This tray carries a window cleaning robot above two 142 mm pads, which turn about X ±73 with their tops at Z 14.5 from the glass. Air enters at each pad axis, inside a rubber seal stretched on a 50 mm collar, and runs to the middle under a flat cover at Z 26, which is screwed at (114.5, 6), (87.5, 42.5), (100, -32), (28, -21.5) and (33, 54.5), located at (19, -21.5), and the same half a turn round, with foam squeezed to 1.4 mm. An upper cover meets it at Z 32, 66.8 mm from the pad axes, with 2.9 mm screws at Z 52, (±117, ±26), (48, 53.5) and (-48, -53.5); a circuit board lies at Z 49.5 on (70, -45), (92, -44), (77, 42) and (98, 42), a 50 x 16.5 mm battery stands at (-69, 46.5), and a 4 mm rope at X ±133.5 pulls along X with 490 N. Two 28.5 mm motors lie along X at Z 33.5, one at Y 40.9 with its tail at X -35 and the other half a turn round, and a lamp board lies at Z 24.1 on (±20.5, -58.4), behind a 37 x 6.4 mm lens in the floor at (0, -56.4); 100,000 a year.

The rope's pull and the many posts ask for a tough moulding, so I choose PC-ABS with 2 mm walls.

The floor lies at Z 17, 2.5 mm clear of the pads. A wall just under 2 mm thick stands on it round the air's path and ends at Z 24.6, which leaves 1.4 mm for the foam. Bosses at Z 26 carry the cover, so they set the squeeze and not the screw's torque. Two 4 mm pegs alone locate the cover.

At each end a thick tube joins the rope's hole to the outer wall. The hole's lower mouth breaks out through the sloping wall at an angle of 41°. Left sharp, this edge could cut the rope, which bends over it toward X, so it is rounded to 1 mm. That takes about 1.5 mm² from the 35 mm² that resist the pull on each side of the hole, and leaves 490 / 67 = 7.3 MPa in shear.

The towers for the upper cover's screws are hollow from below, with a 6.2 mm bore at the narrow end, so the screws are driven from the underside and the walls stay thin. A lip 1 mm thick and 2 mm high centres the upper cover. Ribs hold the battery on all four sides.

The model, in build123d:

```python
"""Base."""

import math
from functools import cache
from build123d import *

WALL = 2
DRAFT = 0.6  # ribs, bosses and bores
RIB = 1.3
LEAD_IN = 0.3
ROOT_R = WALL / 4
PAD_X = 73  # pad axes, from the middle
SEAM_Z = 32
CREASE_R = 1.5
TRIM_GAP = 0.1
EYE_X, EYE_D, EYE_TUBE_D = 133.5, 4.5, 8.5  # rope eyes
EYE_EDGE_R = 1  # on the edge over which the rope bends
LIP_R = (64.6, 65.6)
LIP_H = 2
FLOOR_Z, SEAM_LAND = 17, 1.5
BASE_SIDE = [(60, FLOOR_Z), (66, 24), (66.8, SEAM_Z)]
FLOOR_TOP = FLOOR_Z + WALL
DUCT = [(42, -15, 8), (52, -31, 20), (107, -31, 28), (107, 36, 5), (60, 29, 15), (44, 15, 8)]  # half of the suction duct: x, y, corner radius
PORT_R = (12.5, 23.5)
SEAL_R = (25, 27.5)
SEAL_H = 1.5
LENS_Y, LENS_SIZE, LENS_LEDGE = -56.4, (37, 6.4), 1.3
BIG_SCREW = (2.9, 9.5)
SMALL_SCREW = (2.2, 6.5)
SHELL_SCREWS = [(117, 26), (117, -26), (48, 53.5), (-117, -26), (-117, 26), (-48, -53.5)]
TOWER_Z, TOWER_D, TOWER_BORE = 52, 9, 6.2
COVER_SCREWS = [(114.5, 6), (87.5, 42.5), (100, -32), (28, -21.5), (33, 54.5)]  # of one half
BOARD_POSTS = [(70, -45), (92, -44), (77, 42), (98, 42)]
BOSS_D = 6.2
SMALL_BOSS_D = 4.8
COVER_Z = 26
COVER_TOP = COVER_Z + WALL
PEG_AT = (19, -21.5)
PEG_D = 4
GASKET_SQUEEZED = 1.4
WORM_MODULE, STARTS, WORM_PITCH_D, WORM_TEETH, WORM_GAP = 0.8, 2, 7.2, 48, 0.1  # normal module; the gap is on the centre distance
HELIX = math.degrees(math.asin(STARTS * WORM_MODULE / WORM_PITCH_D))
WORM_PITCH = math.pi * WORM_MODULE / math.cos(math.radians(HELIX))
WORM_WHEEL_R = WORM_TEETH * WORM_PITCH / (2 * math.pi)
SPUR_MODULE = 1.25
PINION_TEETH = 12
GEAR_TEETH = 54
SPUR_GAP = 0.15
IDLER_ANGLE, IDLER_REACH = 155, SPUR_MODULE * (PINION_TEETH + GEAR_TEETH) / 2 + SPUR_GAP  # from the pad's axis
IDLER_Y = IDLER_REACH * math.sin(math.radians(IDLER_ANGLE))
WORM_Y, WORM_Z = IDLER_Y + WORM_WHEEL_R + WORM_PITCH_D / 2 + WORM_GAP, 33.5
MOTOR_D = 28.5
TAIL_SADDLE_X = -26
BOARD_Z = 49.5
LIGHT_HOLE_X = 20.5
LIGHT_ROW_Y = 2
LOWER_LIGHT_Z = 24.1
BATTERY_AT, BATTERY_SIZE = (-69, 46.5), (50, 16.5, 30)
CUT = Mode.SUBTRACT


def tan(degrees):
    return math.tan(math.radians(degrees))


def polar(radius, degrees):
    return radius * math.cos(math.radians(degrees)), radius * math.sin(math.radians(degrees))


def both_ends(places):
    """The places of one half, and the same turned half round."""
    return [*places, *[(-x, -y, *rest) for x, y, *rest in places]]


def moved_in(points, by):
    """A rising side profile, moved square to itself toward the axis."""
    ways = [(Vector(b) - Vector(a)).normalized() for a, b in zip(points, points[1:])]
    normals = [Vector(-w.Y, w.X) for w in ways]
    pairs = zip(normals[:1] + normals, normals + normals[-1:])
    return [tuple(Vector(p) + (m + n) * (by / (1 + m.dot(n))))[:2] for p, (m, n) in zip(points, pairs)]


def turned(*points):
    """A body of revolution about Z from (radius, height) points; a third size rounds that corner."""
    with BuildPart() as body:
        with BuildSketch(Plane.XZ) as profile:
            Polygon(*[point[:2] for point in points], align=None)
            for r, z, corner in (point for point in points if len(point) > 2):
                fillet(profile.vertices().sort_by_distance((r, z, 0))[0], corner)
        revolve(axis=Axis.Z)
    return body.part


def oval(side, crease=0):
    """A body with half-round ends about the pad axes, from its side profile."""
    with BuildSketch(Plane.YZ.offset(PAD_X)) as section:
        with BuildLine():
            if crease:
                FilletPolyline(*side, radius=crease)
            else:
                Polyline(*side)
            Polyline(side[-1], (0, side[-1][1]), (0, side[0][1]), side[0])
        make_face()
    with BuildPart() as body:
        for turn in (0, 180):
            face = section.sketch.face().rotate(Axis.Z, turn)
            revolve(face, Axis((*polar(PAD_X, turn), 0), (0, 0, -1)), 180)
            extrude(face, 2 * PAD_X, dir=polar(-1, turn))
    return body.part


def drafted(outline, z_root, z_tip, angle=DRAFT):
    """An outline raised or hung from z_root, and narrowing toward z_tip."""
    way = (0, 0, math.copysign(1, z_tip - z_root))
    with BuildPart() as body:
        extrude(Pos(0, 0, z_root) * outline, abs(z_tip - z_root), dir=way)
        draft([f for f in body.faces() if abs(f.normal_at().Z) < 0.5], Plane((0, 0, z_root), z_dir=way), angle)
    return body.part


def post(d_tip, z_root, z_tip, angle=DRAFT):
    """A boss, or the pin that cores a hole."""
    return turned((0, z_root), (d_tip / 2 + abs(z_tip - z_root) * tan(angle), z_root), (d_tip / 2, z_tip), (0, z_tip))


def bore(d, z_mouth, z_end, angle=0.0):
    """A hole with a lead-in at its mouth."""
    lead = math.copysign(LEAD_IN, z_end - z_mouth)
    return turned((0, z_mouth), (d / 2 + LEAD_IN, z_mouth), (d / 2, z_mouth + lead), (d / 2 - abs(z_end - z_mouth) * tan(angle), z_end), (0, z_end))


def pilot(screw, z_mouth, z_end):
    return bore(0.8 * screw[0], z_mouth, z_end, DRAFT)


def block(x, y, z_root, z_tip, angle=DRAFT):
    """A drafted rib or pad over the spans x and y."""
    with BuildSketch() as plan:
        with Locations((sum(x) / 2, sum(y) / 2)):
            Rectangle(abs(x[1] - x[0]), abs(y[1] - y[0]))
    return drafted(plan.sketch, z_root, z_tip, angle)


def tie(start, end, z_root, z_tip):
    """A rib between two points."""
    run = Vector(end) - Vector(start)
    half = RIB / 2 + abs(z_tip - z_root) * tan(DRAFT) / 2
    return Pos(*start) * Rot(0, 0, math.degrees(math.atan2(run.Y, run.X))) * block((0, run.length), (-half, half), z_root, z_tip)


def roots(part, z, way=1):
    """The edges along which walls, ribs and bosses rise from the floor at this height, or with way -1 hang from the ceiling."""
    floors = part.faces().filter_by(Plane.XY).filter_by(lambda f: abs(f.center().Z - z) < 0.01 and f.normal_at().Z * way > 0)
    rising = {edge for face in part.faces() if (face.center().Z - z) * way > 0.05 for edge in face.edges()}
    return [edge for edge in floors.edges() if edge in rising]


def along_x(d, x, y, z):
    return Solid.make_cylinder(d / 2, x[1] - x[0], Plane((x[0], y, z), z_dir=(1, 0, 0)))


def eye_tube(z_root, z_tip):
    with BuildSketch() as plan:
        with Locations((EYE_X + 3, 0)):
            SlotCenterToCenter(6, EYE_TUBE_D)
    return drafted(plan.sketch, z_root, z_tip)


def oval_band(r, z):
    with BuildPart() as band:
        with BuildSketch(Plane.XY.offset(z[0])):
            SlotCenterToCenter(2 * PAD_X, 2 * r[1])
            SlotCenterToCenter(2 * PAD_X, 2 * r[0], mode=CUT)
        extrude(amount=z[1] - z[0])
    return band.part


@cache
def duct(grow):
    """The outline of the suction duct, which is the same when turned half round."""
    corners = both_ends(DUCT)
    with BuildSketch() as plan:
        Polygon(*[c[:2] for c in corners], align=None)
        for x, y, r in corners:
            fillet(plan.vertices().sort_by_distance((x, y, 0))[0], r)
        if grow:
            offset(amount=grow)
    return plan.sketch


def base_room(inset):
    side = moved_in([(0, FLOOR_Z), *BASE_SIDE], inset)[1:]
    return oval([*side[:-1], (BASE_SIDE[-1][0] - 1.2 * inset, SEAM_Z)], CREASE_R)


def tail_saddle():
    """It catches a motor's tail in a fall."""
    with BuildPart() as saddle:
        for side in (1, -1):
            add(block((TAIL_SADDLE_X - RIB / 2, TAIL_SADDLE_X + RIB / 2), (WORM_Y + side * 6, WORM_Y + side * 14), FLOOR_TOP, COVER_Z - 0.5))
        add(along_x(MOTOR_D + 0.4, (TAIL_SADDLE_X - 2, TAIL_SADDLE_X + 2), WORM_Y, WORM_Z), mode=CUT)
    return saddle.part


@cache
def make_base():
    root, wall_top = FLOOR_TOP, COVER_Z - GASKET_SQUEEZED
    (bx, by), (bl, bw, _) = BATTERY_AT, BATTERY_SIZE
    with BuildPart() as base:
        add(oval([*BASE_SIDE[:-1], (BASE_SIDE[-1][0], SEAM_Z - SEAM_LAND), BASE_SIDE[-1]]))
        add(base_room(WALL), mode=CUT)
        add(drafted(duct(WALL), root, wall_top) - drafted(duct(0.1), wall_top, root))
        with PolarLocations(0, 2):
            add(tail_saddle())
            add(eye_tube(FLOOR_Z, SEAM_Z) & base_room(WALL / 2))
        with GridLocations(2 * PAD_X, 0, 2, 1):  # ports, with collars for the wheels' seals
            add(post(2 * SEAL_R[0], FLOOR_Z, FLOOR_Z - SEAL_H))
            add(post(2 * PORT_R[1], root, FLOOR_Z - SEAL_H), mode=CUT)
        with Locations(*SHELL_SCREWS):
            add(post(TOWER_D, root, TOWER_Z))
            add(post(TOWER_BORE, FLOOR_Z, TOWER_Z - WALL), mode=CUT)
            Cylinder(BIG_SCREW[0] / 2 + 0.15, 2 * TOWER_Z, mode=CUT)
        with Locations(*both_ends(COVER_SCREWS)):
            add(post(BOSS_D, root, COVER_Z))
            add(pilot(BIG_SCREW, COVER_Z, root - 0.2), mode=CUT)
        with Locations(*both_ends([PEG_AT])):  # they alone locate the inner cover
            add(post(PEG_D, root, COVER_TOP))
            add(post(PEG_D - 1.2, COVER_TOP, COVER_TOP + 1.5, 21))
        for x, y in BOARD_POSTS:
            out = math.copysign(1, y)
            with Locations((x, y)):
                add(post(SMALL_BOSS_D - 0.4, root, BOARD_Z))
                add(pilot(SMALL_SCREW, BOARD_Z, BOARD_Z - 8), mode=CUT)
                add(tie((0, 1.5 * out), (0, 7 * out), root, SEAM_Z))
        for side in (1, -1):  # battery pocket
            add(block((bx + side * (bl / 2 + 0.2), bx + side * (bl / 2 + 1.8)), (by - bw / 2 + 2, by + bw / 2 - 5), root, SEAM_Z + 2))
            add(block((bx - bl / 4, bx + bl / 4), (by + side * (bw / 2 + 0.2), by + side * (bw / 2 + 1.7)), root, COVER_Z - 1))
        eyes = [e for e in base.edges() if abs(abs(e.center().Y) - EYE_TUBE_D / 2) < 0.2 and abs(e.center().X) > EYE_X - 2 and root < e.center().Z < SEAM_Z - 0.1]
        fillet(roots(base.part, root) + eyes, ROOT_R)
        add(oval_band(LIP_R, (SEAM_Z, SEAM_Z + LIP_H)))
        with Locations((0, LENS_Y - LIGHT_ROW_Y)):
            with GridLocations(2 * LIGHT_HOLE_X, 0, 2, 1):
                add(post(SMALL_BOSS_D, root - 0.3, LOWER_LIGHT_Z))
                add(pilot(SMALL_SCREW, LOWER_LIGHT_Z, root - 0.4), mode=CUT)
        with BuildSketch(Plane.XY.offset(FLOOR_Z)):
            with Locations((0, LENS_Y)):
                RectangleRounded(LENS_SIZE[0] + 2 * TRIM_GAP, LENS_SIZE[1] + 2 * TRIM_GAP, 2)
        extrude(amount=WALL / 2, mode=CUT)
        with BuildSketch(Plane.XY.offset(FLOOR_Z)):
            with Locations((0, LENS_Y)):
                RectangleRounded(LENS_SIZE[0] - 2 * LENS_LEDGE, LENS_SIZE[1] - 2 * LENS_LEDGE, 1)
        extrude(amount=WALL, mode=CUT)
        with PolarLocations(0, 2):  # turned so that the seam in each hole's surface lies away from the rounded edge
            add(Pos(-EYE_X, 0) * post(EYE_D, FLOOR_Z, SEAM_Z), mode=CUT)
        mouths = [e for e in base.edges() if EYE_X < abs(e.center().X) < EYE_X + EYE_D and abs(e.center().Y) < EYE_D / 2 and e.center().Z < BASE_SIDE[1][1] - 0.1]
        fillet(mouths, EYE_EDGE_R)  # where the holes break out through the sloping wall
    return base.part


result = make_base()
```
